We need the blade for a two-bladed folding propeller, 762 mm across with 279 mm pitch, that turns counter-clockwise seen from above and lifts 150 N at 3,900 rpm on a spraying drone. Each blade swings on a 10 mm bush 29 mm from the rotor's axis, between two 20 mm washers 11 mm apart, the lower one sprung, and must turn 90° either way past a round pillar whose surface is 13.5 mm from the pivot. It works in spray and dust, and 2,000 are needed a year.

A twisted aerofoil in these numbers is a moulding job, and PA6-GF30 gives it stiffness and strength at about 70 g. With its centre 158 mm from the rotor's axis, it pulls outward with 1.85 kN at 3,900 rpm.

That pull sets the eye. It is 26.4 mm wide and 5.8 mm thick, with a 17.6 mm collar that fills the 11 mm between the washers. Beside the 10.2 mm hole this leaves about 132 mm², so 14 MPa on average; the peak at the hole's edge is higher and needs a spin test. Thickening only the collar keeps the rest of the root thin enough to mould well. The eye's 13.2 mm radius passes the pillar.

The lift bends the root too. Each blade's 75 N acts at about 267 mm radius, so it makes 16 N m at 51 mm, where the ramp begins; in a stiff blade that would be 110 MPa on the 26.4 x 5.8 mm section. The pull straightens the blade as it bends and leaves a lever of about √(9,500 MPa × 429 mm⁴ / 1,850 N) = 47 mm, so 3.5 N m and 24 MPa, and somewhat more since the aerofoil is stiffer than the root. With the pull's own 12 MPa this neck is loaded harder than the eye is on average, so the spin test must be run at full lift.

From the root the faces ramp down into the aerofoil. Plain ramps wouldn't run out in it: at 67 mm radius the root's flat end, 2 mm thick, would stand nearly 2 mm out of the twisted underside near the leading edge, a sharp notch on the side that the lift stretches. So that corner, and its opposite above the trailing edge, are cut back by planes that tilt 10° with the blade and slope at 15° along it. The lower corner sinks into the aerofoil at about 63 mm radius, and the flat end lies wholly inside. A crease of about 15° is left, which the spin test at full lift must prove too. Seen from above, the blade is widest, 66 mm, at 125 mm radius. The blade angle falls from 20° at 100 mm to 7° at the tip. From 125 mm outward it is within 1° of what the 279 mm pitch asks; at 100 mm it is 4° flatter. The thickness tapers from about 5.7 to 1.7 mm.

The part in build123d (millimetres):

```python
"""CCW blade. The origin is on the pivot, halfway up the eye; x runs outward and z up. The radii in BLADE_ROWS are from the rotor's axis."""

import math
from build123d import *

SIDES = (1, -1)
DRAFT = 1
PIVOT_X = 29
ROOT_R, ROOT_END, ROOT_T, ROOT_RAMP = 13.2, -13, 5.8, (22, 38)  # the end is flat where the gate is cut off
CORNER_TWIST, CORNER_SLOPE = 10, 15  # of the planes that cut back the ramps' corners, across and along the blade
EYE_D, EYE_H = 17.6, 11  # a collar bears most of the pull; the nylon round it stays thinner, to mould well
BLADE_BUSH_D = 10
BLADE_HOLE = BLADE_BUSH_D + 0.2
BLADE_ROWS = [(41, 12.4, -12.4, 5.6, 0, 0), (55, 14, -18, 6, 4, 0.5), (75, 19, -31, 6, 14, 3.5), (100, 24, -39, 5.6, 20, 6), (125, 27, -39, 4.9, 19, 6.5), (160, 27, -34, 4.3, 16, 6.5), (200, 25, -29, 3.9, 13.5, 6.5), (245, 24, -24, 3.4, 11, 6.5), (290, 22, -20, 3, 9.5, 6), (330, 18, -16, 2.6, 8.5, 6), (360, 14, -11, 2.2, 7.5, 5.5), (381, 9, -4, 1.8, 7, 4)]


def outline(points, plane=Plane.XY, radius=0, inset=0):
    """A polygon on a plane, drawn in by inset, its corners rounded."""
    turn = sum(a[0] * b[1] - a[1] * b[0] for a, b in zip(points, [*points[1:], points[0]]))
    with BuildSketch(plane) as sketch:
        Polygon(*(points if turn > 0 else points[::-1]), align=None)
        if inset:
            offset(amount=-inset, kind=Kind.INTERSECTION)
        if radius:
            fillet(sketch.vertices(), radius)
    return sketch.sketch


def discs(d, places=((0, 0),), plane=Plane.XY):
    with BuildSketch(plane) as sketch:
        with Locations(*places):
            Circle(d / 2)
    return sketch.sketch


def slope(angle):
    return math.tan(math.radians(angle))


CUT = Mode.SUBTRACT


def aerofoil(row, hand):
    """The upper and the lower line of a blade's section, each from the leading to the trailing edge."""
    radius, lead, trail, thick, angle, camber = row
    chord, lines = lead - trail, []
    for s in SIDES:
        points = []
        for k in range(11):
            u = (1 - math.cos(k * math.pi / 10)) / 2
            y = lead - u * chord
            middle = y * slope(angle) + chord * camber / 25 * u * (1 - u)
            half = thick * math.sqrt(u * (1 - u)) * (1.22 - 0.62 * u)
            points.append((radius - PIVOT_X, hand * y, middle + s * half))
        lines.append(Edge.make_spline([Vector(q) for q in points], parameters=list(range(11))))
    return lines


def blade_root(hand):
    """The eye with its collar; its faces ramp down into the twisted aerofoil, and the end lies inside it."""
    with BuildPart() as root:
        with BuildSketch(mode=Mode.PRIVATE) as plan:
            Circle(ROOT_R)
            Rectangle(ROOT_RAMP[1], 2 * ROOT_R, align=(Align.MIN, Align.CENTER))
            split(bisect_by=Plane.YZ.offset(ROOT_END))
        for s in SIDES:
            extrude(plan.sketch, s * ROOT_T / 2, taper=DRAFT)
            extrude(outline([(ROOT_RAMP[0], s * ROOT_T / 2), (ROOT_RAMP[1], s * 1), (ROOT_RAMP[1], s * ROOT_T / 2)], Plane.XZ), ROOT_R, both=True, mode=CUT)
            extrude(discs(EYE_D), s * EYE_H / 2, taper=DRAFT)
        across = hand * slope(CORNER_TWIST)
        for s in SIDES:  # the corners over the trailing and under the leading edge would stand out of the aerofoil
            split(bisect_by=Plane((ROOT_RAMP[0], -s * hand * ROOT_R, s * ROOT_T / 2), (0, 1, across), (slope(CORNER_SLOPE), -s * across, s)), keep=Keep.BOTTOM)
    return root.part


hand = 1

with BuildPart() as p:
    loft([Face(Wire(aerofoil(row, hand))) for row in BLADE_ROWS])
    add(blade_root(hand))
    Cylinder(BLADE_HOLE / 2, EYE_H, mode=CUT)

result = p.part
```
